Heights are in mm above the face on which the brush seats.
- Last gear of a small drive that turns a robot vacuum's side brush at 160 rpm, with 0.03 N m, or 0.15 N m in a jam.
- Driven by a PA6 pinion: module 0.5, 10 teeth shifted out by 0.4 module, axis 16.5 away, teeth from 9.1 to 14.1. The ratio is 5.6.
- The pinion's own large wheel, 14.3 in radius, turns just above, from 14.1 to 17.1.
- Plain bearings in the PA6 housing: 6.2 bore from 3.6 to 8.9, and 3.2 bore from 17.3 to 20.1.
- The brush has a 4.35 square socket, 3.2 deep. Owners replace it from below with a screwdriver; its 2.2 x 9.5 thread-forming screw reaches up to 8.1.
- Greased inside; hair and dust at the brush.

Gear, spindle and brush seat can be one acetal moulding, which saves a pressed joint in the torque path and runs well against PA6 in both the teeth and the bearings.

The ratio asks for 56 teeth of module 0.5, shifted in by 0.4 module to suit the pinion. They are 4 mm wide. In a jam they carry 0.15 N m / 14 mm = 11 N. Near a tooth's tip this acts 1.0 mm above the root, which the shift leaves 0.96 mm thick: 6 x 11 x 1.0 / (4 x 0.96²) = about 18 MPa.

The pinion's large wheel passes 16.5 - 14.3 = 2.2 mm from my axis, so above the teeth the spindle can be only 3 mm thick; that leaves 0.7 mm. Below them it is 6 mm, for the brush's side loads.

The lower end is a 4.2 mm square. At 0.15 N m its torsion is about 10 MPa. A blind 1.75 mm hole up its middle takes the brush's thread-forming screw. A ring 2 mm deep is cored out of the gear's upper face to even out the thickness, and the gate sits on the spindle's end.

The model, in CadQuery:

```python
"""Side gear. The brush seats at z = 5.4, from which the brief's heights are measured."""

from math import acos, cos, degrees, pi, radians, sin, tan
import cadquery as cq

DRAFT = 0.55
SHIFT, BACKLASH = 0.4, 0.15                    # in modules
SIDE_STAGE = (0.5, 10, 56)
SIDE_TOP = 23.5
SIDE_SQUARE = 4.2
SIDE_SEAT = 5.4
SMALL_PILOT = 1.75


def polar(r, angle):
    return r * cos(radians(angle)), r * sin(radians(angle))


def teeth(stage, z0):
    """Involute teeth of a stage's wheel, one tooth on +x. Small pinions are shifted out, their wheels in."""
    module, pinion, count = stage
    pressure = radians(20)
    shift = -SHIFT if pinion < 17 else 0
    pitch = module * count / 2
    base, root, tip = pitch * cos(pressure), pitch + module * (shift - 1.25), pitch + module * (shift + 0.95)

    def half(r):
        angle = acos(base / r)
        return degrees((pi / 2 + 2 * shift * tan(pressure) - BACKLASH / 2) / count + tan(pressure) - pressure - tan(angle) + angle)

    radii = (root, (2 * root + tip) / 3, tip)
    outline = cq.Workplane("XY", origin=(0, 0, z0)).moveTo(*polar(root, -half(root)))
    for k in range(count):
        mid = 360 * k / count
        rising, falling = ([polar(r, mid + side * half(r)) for r in radii] for side in (-1, 1))
        if k:
            outline = outline.lineTo(*rising[0])
        outline = (
            outline.threePointArc(rising[1], rising[2])
            .lineTo(*falling[2])
            .threePointArc(falling[1], falling[0])
        )
    return outline.close()


gear = teeth(SIDE_STAGE, 14.5).extrude(18.5 - 14.5)

# Annular recess in the top, its walls drafted by 3 degrees
lean = (18.5 - 16.5) * tan(radians(3))
recess = (
    cq.Workplane("XZ")
    .polyline([(6 / 2, 18.5), (23 / 2, 18.5), (23 / 2 - lean, 16.5), (6 / 2 + lean, 16.5)])
    .close()
    .revolve(360, (0, 0, 0), (0, 1, 0))
)
gear = gear.cut(recess)

# Top pin and lower shaft
pin = cq.Workplane("XY", origin=(0, 0, 18.5)).circle(3 / 2).extrude(SIDE_TOP + 1.6 - 18.5)
shaft = cq.Workplane("XY", origin=(0, 0, 8.7)).circle(6 / 2).extrude(14.5 - 8.7)
gear = gear.union(pin).union(shaft)

# Square for the brush, narrowing downward
square = (
    cq.Workplane(cq.Plane(origin=(0, 0, 8.7), xDir=(1, 0, 0), normal=(0, 0, -1)))
    .placeSketch(cq.Sketch().rect(SIDE_SQUARE, SIDE_SQUARE).vertices().fillet(0.4))
    .extrude(8.7 - SIDE_SEAT, taper=DRAFT)
)
gear = gear.union(square)

# Screw pilot from below
pilot = (
    cq.Workplane("XY", origin=(0, 0, SIDE_SEAT))
    .circle(SMALL_PILOT / 2)
    .extrude(16 - SIDE_SEAT, taper=DRAFT)
)
gear = gear.cut(pilot)

result = gear
```
